This ring joins a 5052 aluminium pressure pot, 290 mm outside with a 5 mm wall, to its clamped lid at 1.75 bar and 131 °C; we need 1,500 a year. Measured down from its sealing face, the pot's edge lies at 10.5 mm, and eight evenly spaced 6 mm hinge pins lie at 22 mm on a 322 mm circle, each pulled up with 2.4 kN by a 12.7 mm square fork whose 7 mm slot ends 14.5 mm from the pin and which must swing out 88° and rest there. An O-ring bears on the face between 283 and 299 mm diameter, a 279 mm lip enters the mouth, and a carrying handle pulling 170 N turns on 9.5 mm heads, 3 mm thick, on the ends of its 6.5 mm rod, in two opposite places midway between hinges, 21 mm down, each head kept in by a 3 mm spring pin.

Eight hinges, two handle bearings and a sealing face on one ring suit a gravity die casting in A356, which welds to the pot. The skirt is bored to 290.4 mm to slip over it. Ring and pot edge are bevelled to form a 60° V groove, 4 mm deep, for a weld on the inside.

The face is about 11 mm wide, so the O-ring lies wholly on it. The bore is 280 mm, which centres the lip.

Each lug is 6.4 mm thick at its root and tapers with the draft. Bearing pressure at the pin is 2,400 / (6 × 6.1) = 66 MPa. Its outer top corner has a 5 mm radius, which leaves the fork's slot 2 mm of clearance as it swings; a square corner would all but touch. Below it a gusset, widening towards the wall, carries the load into the ring, and its top is the shelf for the released fork.

The handle turns in blind 10 mm sockets, 11 mm deep, with a cross hole from below for each spring pin.

CAD program (FreeCAD, mm):

```python
"""Collar. Z runs up from the skirt's lower edge, so the sealing face is at Z = 50; POT_H and COLLAR_Z are heights above the pot's underside."""

import FreeCAD as App
import Part
from FreeCAD import Vector
from math import copysign, cos, radians, sqrt, tan

DRAFT, SHUT_OFF, STOCK = 2, 3.5, 1  # die castings: draft, lean where the dies meet, machining stock
POT_D = 290
POT_H = 268
POT_WALL, SEAT_D, SEAT_LEAD = 5, 290.4, 0.6
WELD_DEPTH, WELD_ANGLE = 4, 60  # V groove between pot and collar, filled by the weld
WELD_BEVEL = WELD_DEPTH * tan(radians(WELD_ANGLE / 2))
BORE = POT_D - 2 * POT_WALL
COLLAR_Z, COLLAR_H, BAND_H = 228.5, 50, 10
SKIRT_D, SHOULDER_D, BAND_D = 294, 303, 305
CLAMPS, PIN_R, PIN_Z = 8, 161, 28
LUG_T, LUG_REACH, LUG_TOP, LUG_CORNER = 6.4, 9, 39.5, 5
GUSSET_ROOT, GUSSET_TIP = 19, 11
BOSS_Z, BOSS_R, BOSS_ROOT_D, BOSS_D = 29, 166, 20, 17.5
BOSS_HOLE, BOSS_DEPTH = 10, 11
KEEP_D = 3
KEEP_R = 160.5
KEEP_Y = 5
KEEP_TOP = 4.5
BOSS_LEAD, KEEP_FACE, KEEP_FACE_D = 0.5, 6.5, 5  # lead-in for the bail, and a spot face under each boss for the drill to start on
FORK = 12.7
BOLT_REST = 88
PIN_HOLE = 6.2


def section(rows):
    """Half section through rows of (diameter, z); a third figure is the radius of an arc that leads there."""
    first = start = Vector(rows[0][0] / 2, 0, rows[0][1])
    edges = []
    for d, z, *radius in rows[1:]:
        end = Vector(d / 2, 0, z)
        if radius:
            r, chord = radius[0], end - start
            sag = abs(r) - sqrt(r ** 2 - (chord.Length / 2) ** 2)
            side = Vector(-chord.z, 0, chord.x).normalize()  # a positive radius bulges to the left
            middle = (start + end) * 0.5 + side * copysign(sag, r)
            edges.append(Part.Arc(start, middle, end).toShape())
        else:
            edges.append(Part.LineSegment(start, end).toShape())
        start = end
    edges.append(Part.LineSegment(start, first).toShape())
    return Part.Face(Part.Wire(edges))


def turned(rows):
    """Half section revolved about the vertical axis."""
    return section(rows).revolve(Vector(0, 0, 0), Vector(0, 0, 1), 360)


def solid(outline):
    """Solid of a turned outline, closed along its axis."""
    return turned([(0, outline[0][1]), *outline, (0, outline[-1][1])])


def spin(part, angle):
    return part.rotated(Vector(0, 0, 0), Vector(0, 0, 1), angle)


def on_boss(part):
    """Lay a turned part along the axis of the boss on +X."""
    return part.rotated(Vector(0, 0, 0), Vector(0, 1, 0), 90).translated(Vector(0, 0, BOSS_Z))


def polygon(points):
    return Part.Face(Part.makePolygon([*points, points[0]]))


def drafted(outline, top, depth, draft):
    """Prism hanging from a counter-clockwise outline at the top, narrowing downwards by the draft angle."""
    upper = [Vector(x, y, top) for x, y in outline]
    inset = depth * tan(radians(draft))
    count = len(upper)
    inward = []
    for i in range(count):
        a, b = upper[i], upper[(i + 1) % count]
        inward.append(Vector(a.y - b.y, b.x - a.x, 0).normalize())
    lower = []
    for i in range(count):
        m, n = inward[i - 1], inward[i]
        lower.append(upper[i] + (m + n) * (inset / (1 + m.dot(n))) - Vector(0, 0, depth))
    faces = [polygon(upper), polygon(lower)]
    for i in range(count):
        j = (i + 1) % count
        faces.append(polygon([upper[i], upper[j], lower[j], lower[i]]))
    return Part.makeSolid(Part.makeShell(faces))


def shelf_line():
    """Side view of the wall behind a lug and of the shelf on which the released fork lies."""
    tilt, top = radians(90 - BOLT_REST), COLLAR_H - BAND_H
    edge = PIN_Z + LUG_REACH * tan(tilt) - FORK / 2 / cos(tilt)
    foot = edge - 1.6
    return [(BAND_D / 2, top), (BAND_D / 2 + (top - foot) * tan(radians(SHUT_OFF)), foot), (PIN_R + LUG_REACH, edge)]


def lug():
    top, (_, foot, edge) = COLLAR_H - BAND_H, shelf_line()
    gusset = drafted(
        [(POT_D / 2, -GUSSET_ROOT / 2), (edge[0] + 2, -GUSSET_TIP / 2),
         (edge[0] + 2, GUSSET_TIP / 2), (POT_D / 2, GUSSET_ROOT / 2)],
        top, top, DRAFT)
    profile = [(POT_D / 2, top), *shelf_line(), (edge[0] - 0.2, edge[1] - 1),
               (SKIRT_D / 2 - 0.5, 0.5), (POT_D / 2, 0.5)]
    side = polygon([Vector(x, -GUSSET_ROOT, z) for x, z in profile]).extrude(Vector(0, 2 * GUSSET_ROOT, 0))
    length = edge[0] - SHOULDER_D / 2 + 2
    tip = edge[0] - 0.2
    inset = (LUG_TOP - foot[1]) * tan(radians(DRAFT / 2))
    plate = Part.makeWedge(
        tip - length, foot[1], -LUG_T / 2, -LUG_T / 2 + inset, tip - length + inset,
        tip, LUG_TOP, LUG_T / 2, LUG_T / 2 - inset, tip - inset
    ).rotated(Vector(0, 0, 0), Vector(1, 0, 0), 90)  # a wedge narrows along Y, so stand it up
    corner = max(plate.Edges, key=lambda e: (round(e.CenterOfMass.z, 3), e.CenterOfMass.x))  # outer edge of the top
    plate = plate.makeFillet(LUG_CORNER, [corner])
    return gusset.common(side).fuse(plate)


def collar_casting():
    top, step, lean = COLLAR_H + STOCK, POT_H - COLLAR_Z - STOCK, 2 * tan(radians(DRAFT))
    collar = turned([(SKIRT_D, 0), (SHOULDER_D, COLLAR_H - BAND_H), (BAND_D, COLLAR_H - BAND_H), (BAND_D - lean * (BAND_H + STOCK), top),
                     (BORE - 3 * STOCK, top), (BORE - 3 * STOCK - lean * (top - step), step),
                     (SEAT_D - 5 * STOCK - lean * step, step), (SEAT_D - 5 * STOCK, 0)])
    arm = lug()
    for i in range(CLAMPS):
        collar = collar.fuse(spin(arm, (i + 0.5) * 360 / CLAMPS))
    boss = on_boss(solid([(BOSS_D - 2, BOSS_R), (BOSS_D, BOSS_R - 1, 1.1), (BOSS_ROOT_D, BAND_D / 2 + 1), (BOSS_ROOT_D + 5, SKIRT_D / 2, -14)]))
    return collar.fuse(boss).fuse(spin(boss, 180))


step = POT_H - COLLAR_Z
collar = collar_casting().cut(
    solid([(2 * BAND_D, COLLAR_H + 2 * STOCK), (2 * BAND_D, COLLAR_H), (BORE + 2, COLLAR_H), (BORE, COLLAR_H - 1), (BORE, step + WELD_BEVEL), (BORE + 2 * WELD_DEPTH, step),
           (SEAT_D, step), (SEAT_D, SEAT_LEAD), (SEAT_D + 2 * SEAT_LEAD, 0)])
)  # rim, mouth, half of the weld's groove and the seat for the pot

pin = Part.makeCylinder(PIN_HOLE / 2, FORK, Vector(PIN_R, -FORK / 2, PIN_Z), Vector(0, 1, 0))
for i in range(CLAMPS):
    collar = collar.cut(spin(pin, (i + 0.5) * 360 / CLAMPS))

bail = on_boss(solid([(BOSS_HOLE, BOSS_R - BOSS_DEPTH), (BOSS_HOLE, BOSS_R - BOSS_LEAD), (BOSS_HOLE + 2 * BOSS_LEAD, BOSS_R)]))
collar = collar.cut(bail).cut(spin(bail, 180))

for x, y in [(KEEP_R, KEEP_Y), (-KEEP_R, -KEEP_Y)]:
    keep = Vector(x, y, BOSS_Z - BOSS_ROOT_D / 2)
    collar = collar.cut(Part.makeCylinder(KEEP_FACE_D / 2, BOSS_ROOT_D / 2 - KEEP_FACE, keep))
    collar = collar.cut(Part.makeCylinder(KEEP_D / 2, BOSS_ROOT_D / 2 + KEEP_TOP, keep))

result = collar.removeSplitter()
Part.show(result)
```
